This cover closes the rear of a servo motor's encoder housing. It gets knocked by tools and sprayed with coolant (IP65), and it comes off when the encoder is serviced.

Datum: the housing's rim, with the origin on the motor axis and y up. The rim's outside is a circle of radius 44.5 under a tower up to y = 75, 54 mm wide at y = 30 and 47 mm at the top. The rim is 3.2 mm wide. M3 threads, 8 mm deep, are at (±18.5, 56) and (±26.5, -26.5), each in a boss that runs out to the wall.

A sponge gasket, 1.5 mm thick, lies between; it must be held at 1.0 mm and passes inside the screws. There is 40 mm of room behind the rim. We make 5,000 a year.

Neighbouring screws are up to 83 mm apart, and between them the rim must press the gasket without bowing. A flat plate would be springy there, so I make a shallow cup, 12 mm deep, whose side walls stiffen the rim. Its floor is 2.5 mm thick.

Die-cast A380 gives cup, bosses and feet in one shot, and only the screw holes are drilled. The sides have 1.5° of draft outside and 3° inside.

Tightening can't be trusted to set a sponge's squeeze. A 4 mm foot, 1 mm high, stands 3.9 mm outside each screw and lands on the housing, so the gap is always 1.0 mm and the gasket keeps its path inside.

The screws pass through full-height bosses, 7.4 mm across. M3 x 20 screws then enter the housing by 7 mm. The cover overhangs the rim by about 1 mm, which hides the gasket's edge.

The model, in CadQuery:

```python
"""Encoder cover M."""

import math
import cadquery as cq

CORE_DRAFT = 2  # degrees, on the screw bosses and the feet
SPONGE = 1
CLEARANCE = {3: 3.4}

# encoder housing
drum_d, drum_step, drum_wall = 90, 0.5, 3
cover_h, cover_wall = 12, 2.5
cover_lug, cover_foot, foot_out = 7.4, 4, 3.9  # a foot stands outside each screw, and the gasket passes inside it
tower_top, tower_w, tower_foot = 75.5, 48, 55
cover_screws = ((18.5, 56), (26.5, -26.5))


def tan(degrees):
    return math.tan(math.radians(degrees))


def facing_down(at, angle, z):
    """A plane at a screw, with x towards the wall."""
    a = math.radians(angle)
    return cq.Plane(origin=(*at, z), xDir=(math.cos(a), math.sin(a), 0), normal=(0, 0, -1))


def lug(at, angle, d, reach, root, top, draft):
    """A boss that runs on into a wall, which lies at that angle from it."""
    grow = abs(top - root) * tan(draft)
    r, end = d / 2 + grow, reach + grow
    return (
        cq.Workplane(facing_down(at, angle, root))
        .moveTo(end, -r)
        .lineTo(end, r)
        .lineTo(-0.1, r)
        .tangentArcPoint((-r, 0.1), relative=False)
        .lineTo(-r, -0.1)
        .tangentArcPoint((-0.1, -r), relative=False)
        .close()
        .extrude(root - top, taper=draft)
    )


cover_places = [(side * x, y) for x, y in cover_screws for side in (-1, 1)]
LUG_ANGLES = (180, 0, 225, 315)  # from each cover screw to the wall


def drum_outline(inset, corner_r=3):
    """A drum under a tower."""
    r = drum_d / 2 - inset
    foot, half, top = tower_foot / 2 - inset, tower_w / 2 - inset, tower_top - inset

    # the tower's side: its outward normal and its distance from the shaft
    length = math.hypot(foot - half, top - 30)
    nx, ny = (top - 30) / length, (foot - half) / length
    side = foot * nx + 30 * ny

    # centre of the arc between drum and tower
    across = side + corner_r
    along = math.sqrt((r + corner_r) ** 2 - across**2)
    x, y = across * nx - along * ny, across * ny + along * nx
    drum_x, drum_y = x * r / (r + corner_r), y * r / (r + corner_r)
    low_x, low_y = x - corner_r * nx, y - corner_r * ny

    # centre of the arc at the tower's top
    y = top - corner_r
    x = (side - corner_r - y * ny) / nx
    high_x, high_y = x + corner_r * nx, y + corner_r * ny

    return (
        cq.Workplane("XY")
        .moveTo(x, top)
        .lineTo(-x, top)
        .tangentArcPoint((-high_x, high_y), relative=False)
        .lineTo(-low_x, low_y)
        .tangentArcPoint((-drum_x, drum_y), relative=False)
        .threePointArc((0, -r), (drum_x, drum_y))
        .tangentArcPoint((low_x, low_y), relative=False)
        .lineTo(high_x, high_y)
        .tangentArcPoint((x, top), relative=False)
        .close()
    )


def drum_cover_casting():
    """A shallow cup with its rim on z = 0, and a foot beside each screw; the housing's rim lies at z = -1."""
    floor = cover_h - cover_wall
    casting = (
        drum_outline(-drum_step)
        .extrude(cover_h, taper=1.5)
        .faces(">Z")
        .edges()
        .fillet(1)
        .cut(drum_outline(drum_wall + 0.5).extrude(floor, taper=3))
    )
    for p, a in zip(cover_places, LUG_ANGLES):
        foot = (
            cq.Workplane(facing_down(p, a, 0))
            .center(foot_out, 0)
            .circle(cover_foot / 2 + SPONGE * tan(CORE_DRAFT))
            .extrude(SPONGE, taper=CORE_DRAFT)
        )
        casting = casting.union(lug(p, a, cover_lug, 5, floor + 1, 0, CORE_DRAFT)).union(foot)
    return casting


cover = (
    drum_cover_casting()
    .faces(">Z")
    .workplane(origin=(0, 0, 0))
    .pushPoints(cover_places)
    .hole(CLEARANCE[3])
)

result = cover
```
